- Passes a rubber ring's push to the end of a glass valve barrel, and slides on that glass whenever the valve is turned. It must turn with the valve's plug, so that the nut outside is not unscrewed.
- Datum: the barrel's flat end face, 12.2 mm across, with a mouth of 8.3 mm.
- Through the middle runs the plug's tail, 6 mm across, with a flat 2.4 mm from its axis. The tail's thread begins 2.5 mm out from the datum.
- On the outer side bears an O-ring of 6 mm inside diameter and 2 mm cord, with 40 N.
- Users take it off for cleaning and may put it back the wrong way round; it must still work.
- Solvent vapour, 5 to 60 °C, no grease.
- 5,000 a year.

Sliding on glass without grease, near solvents, calls for PTFE. The washer is turned and parted from rod, and its hole is milled.

The bearing face is 11.5 mm across. On the glass it covers a ring from 8.3 to 11.5 mm, or 50 mm², so 40 N presses it with only 0.8 MPa. The thickness of 2.5 mm brings the O-ring to where the thread begins.

Behind a 0.8 mm rim the washer slopes at 45 degrees to a spigot of 9.2 mm. That is wide enough for the O-ring's contact band, which runs round 8 mm. It is also wider than the barrel's mouth, so a washer put on backwards still lands on glass.

The D-shaped hole clears the tail by 0.05 mm, both round it and at the flat, and so turns with the plug. Its corners have a radius of 0.55 mm, which an end mill can cut.

The model, in CadQuery:

```python
"""Washer."""

import math

import cadquery as cq

TAIL_D = 6
FLAT = 2.4  # from the axis; it keys the washer and leaves the thread's core whole
WASHER_D, WASHER_RIM, WASHER_L = 11.5, 0.8, 2.5
SPIGOT_D = 9.2  # wider than the O-ring's contact band and the barrel's mouth
WASHER_PLAY, KEY_CORNER_R = 0.05, 0.55  # of the hole round the tail
UPRIGHT = "ZX"  # a sketch whose first direction is the z axis

# the 45 degree cone runs into the spigot through a rounded corner
SPIGOT_CORNER_R = 0.4
corner_z = WASHER_RIM + (WASHER_D - SPIGOT_D) / 2
setback = SPIGOT_CORNER_R * math.tan(math.radians(45 / 2))
step = setback * math.sin(math.radians(45))

washer = (
    cq.Workplane(UPRIGHT)
    .moveTo(0, 0)
    .lineTo(0, WASHER_D / 2)
    .lineTo(WASHER_RIM, WASHER_D / 2)
    .lineTo(corner_z - step, SPIGOT_D / 2 + step)
    .tangentArcPoint((corner_z + setback, SPIGOT_D / 2), relative=False)
    .lineTo(WASHER_L, SPIGOT_D / 2)
    .lineTo(WASHER_L, 0)
    .close()
    .revolve(360, (0, 0), (1, 0))
)

# D-shaped hole: the washer turns with the plug, and the nut stays set
hole_r = TAIL_D / 2 + WASHER_PLAY
hole_flat = FLAT + WASHER_PLAY
half_chord = math.sqrt(hole_r**2 - hole_flat**2)
hole = (
    cq.Workplane("XY")
    .moveTo(hole_flat, half_chord)
    .threePointArc((-hole_r, 0), (hole_flat, -half_chord))
    .close()
    .extrude(WASHER_L)
    .edges("|Z")
    .fillet(KEY_CORNER_R)
)

result = washer.cut(hole)
```
